Inside a small air controller, six tubes must share one line. Please design the piece that joins them; we build 20,000 controllers a year.

Take its centre as datum, with x along it. It rests in two half-round seats, 7 mm in diameter and 1.6 mm thick, at x = -10 and +10. The seats rise to 1 mm below the axis. One tube arrives along the axis at each end. The other four leave side by side, square to the axis and level with it, and must pass clear of the seats.

Five tubes are soft silicone, 6 mm outside and 4 mm bore, and swell to 6.8 mm over a fitting. The sixth, second from the -x end of the row, goes to a pressure sensor and has a 2.5 mm bore; it carries no flow. The others pass up to 5 L/min. Pressure lies between -60 and +80 kPa, and the air around it may reach 65 °C.

Soft tubes at under one bar hold on plain barbs, so six barbs on one body need no other fastening. I injection mould it in PP on core pins, which form all the passages.

The body is 7 mm in diameter, to fit its seats, and 42 mm long. The side barbs stand at x = ±5 and ±15. At that 10 mm pitch, swollen tubes have 3.2 mm between them, and each seat sits in a gap.

The side barbs are 4.8 mm across, 20% over the tube's bore; the end barbs are 8% larger. The sensor's barb is 3.1 mm for its thin tube, with a bore that narrows from 0.94 to 0.7 mm, enough for a line without flow. Its slender pin stands some 11 mm in the melt, so its tip must sit in a socket in the main pin, and it draws first.

The passages taper so that the pins draw. The side ones narrow from 2.3 to about 2.1 mm. At 5 L/min the air moves there at some 25 m/s, a velocity pressure of only 0.4 kPa.

The part in build123d (millimetres):

```python
"""Line manifold."""

import math
from functools import cache
from build123d import *

DRAFT = 1
BARB_L = 7
BARB_D = 4.8
BARB_NECK = 4.2
BARB_TIP = 3.9
THIN = 0.65  # the sensor's barb: its diameters as a share of those above, at the same length
MANIFOLD_D, MANIFOLD_L, BRANCH_PITCH, BRANCH_PORT, MANIFOLD_BAND = 7, 42, 10, 5, 0.3
MANIFOLD_BORE, BRANCH_BORE, END_BARB = 2.9, 2.3, 1.08
BRANCHES = [(k - 1.5) * BRANCH_PITCH for k in range(4)]
TOP = (Align.CENTER, Align.CENTER, Align.MAX)
ALONG_X = Rot(0, 90, 0)
AGAINST_X = Rot(0, -90, 0)
ALONG_Y = Rot(-90, 0, 0)
END_BARBS = [Pos(-MANIFOLD_L / 2, 0, 0) * AGAINST_X, Pos(MANIFOLD_L / 2, 0, 0) * ALONG_X]
BRANCH_BARBS = [Pos(x, BRANCH_PORT, 0) * ALONG_Y for x in BRANCHES]


def turned(profile, axis=Axis.Z):
    """A body of revolution from (radius, height) points."""
    with BuildPart(mode=Mode.PRIVATE) as body:
        with BuildSketch(Plane.XZ if axis == Axis.Z else Plane.XY):
            with BuildLine():
                Polyline(*profile, close=True)
            make_face()
        revolve(axis=axis)
    return body.part


@cache
def barb(size=1.0):
    profile = [(0, 0), (BARB_NECK / 2, 0), (BARB_NECK / 2, BARB_L / 2), (BARB_D / 2, BARB_L / 2), (BARB_TIP / 2, BARB_L), (0, BARB_L)]
    return turned([(r * size, z) for r, z in profile])


def tapered_bore(d, deep):
    """A drafted passage, d across at a barb's tip."""
    taper = (BARB_L + deep) * math.tan(math.radians(DRAFT / 2 + 0.05))
    return turned([(0, -deep), (d / 2 - taper, -deep), (d / 2, BARB_L), (0, BARB_L)])


LINE_BRANCHES = (1, THIN, 1, 1)


def branch_bore(size):
    return BRANCH_BORE - (1 - size) * BARB_TIP


sizes = LINE_BRANCHES

with BuildPart() as body:
    Cylinder(MANIFOLD_D / 2, MANIFOLD_L, rotation=(0, 90, 0))
    Cylinder(MANIFOLD_D / 2 + MANIFOLD_BAND, 4 * MANIFOLD_BAND, rotation=(0, 90, 0))
    for place, size in zip(BRANCH_BARBS, sizes):
        with Locations(place):
            Cylinder(BARB_NECK / 2, BRANCH_PORT, align=TOP)
            add(barb(size))
            add(tapered_bore(branch_bore(size), BRANCH_PORT), mode=Mode.SUBTRACT)
    with Locations(*END_BARBS):
        add(barb(END_BARB))
        add(tapered_bore(MANIFOLD_BORE, MANIFOLD_L / 2), mode=Mode.SUBTRACT)

result = body.part
```
